A check valve's two plates turn on a 5 mm pin that crosses a round, painted bore. This washer sits on the pin between the outermost hinge lug and the bore, one at each end.

Requirements, measured from the pipe's axis:

- The bore's radius is 29.25 mm, and the lug's flat face, 11 mm across, is at 26 mm.
- About 0.15 mm of play is to remain at each end.
- In a level pipe the pin is upright, and the lower washer carries both plates, about 0.1 kg.
- The lug turns through 83° against it, some 70,000 times, without lubricant, in water from −10 to 110 °C.
- It must not wear through the paint, and it must fit however it turns on the pin.
- 8,000 are needed a year.

The load is only about 1 N, so low friction and kindness to the paint matter more than strength. Graphite-filled PTFE gives both without lubricant, and the washer is turned from rod.

A flat washer would touch the curved bore at only two points on its rim. The back is therefore a dome with the bore's own radius, 29.25 mm. A sphere of that radius lies along a line round the bore at any angle, so the washer needs no key, and a lathe can cut it.

On the axis the dome stands 3.1 mm above the flat face: 29.25 − 26 − 0.15. The washer itself measures about 3.0 mm at the hole and 2.6 mm at the rim. It is 11 mm across, like the lug's flat face, and its 5.2 mm hole runs free on the pin.

CAD program (FreeCAD, mm):

```python
"""End washer. Its flat face is at z = 0, 26.15 mm from the pipe's axis; the dome faces +z, toward the bore."""

import FreeCAD as App
import Part
from FreeCAD import Vector

BORE = 59
COAT = 0.25  # cold-curing epoxy, sprayed up to the rubber's edge after the seat is vulcanised; the holes are masked
COATED_BORE = BORE - 2 * COAT
PIN_HOLE = 5.2
WASHER_D, WASHER_T = 11, 2
END_FLOAT, LUG_PLAY = 0.5, 0.2  # along the pin in the coated bore, and its share between two lugs; a coat of 0.35 leaves 0.3
END_PLAY = (END_FLOAT - LUG_PLAY) / 2
INNER_LUG = (-16, -10, 17.5)  # from z, to z, length of its tail, which runs on so that its flat meets the stop pin
OUTER_LUG = (WASHER_T + LUG_PLAY - INNER_LUG[0], 26, 14.5)
END_WASHER_Z = OUTER_LUG[1] + END_PLAY
END_WASHER_T = COATED_BORE / 2 - END_WASHER_Z

# its back is domed to lie in the coated bore
bore = Part.makeSphere(COATED_BORE / 2, Vector(0, 0, END_WASHER_T - COATED_BORE / 2))
washer = Part.makeCylinder(WASHER_D / 2, 2 * END_WASHER_T)
washer = washer.cut(Part.makeCylinder(PIN_HOLE / 2, 2 * END_WASHER_T))
washer = washer.common(bore)

result = washer
Part.show(result)
```
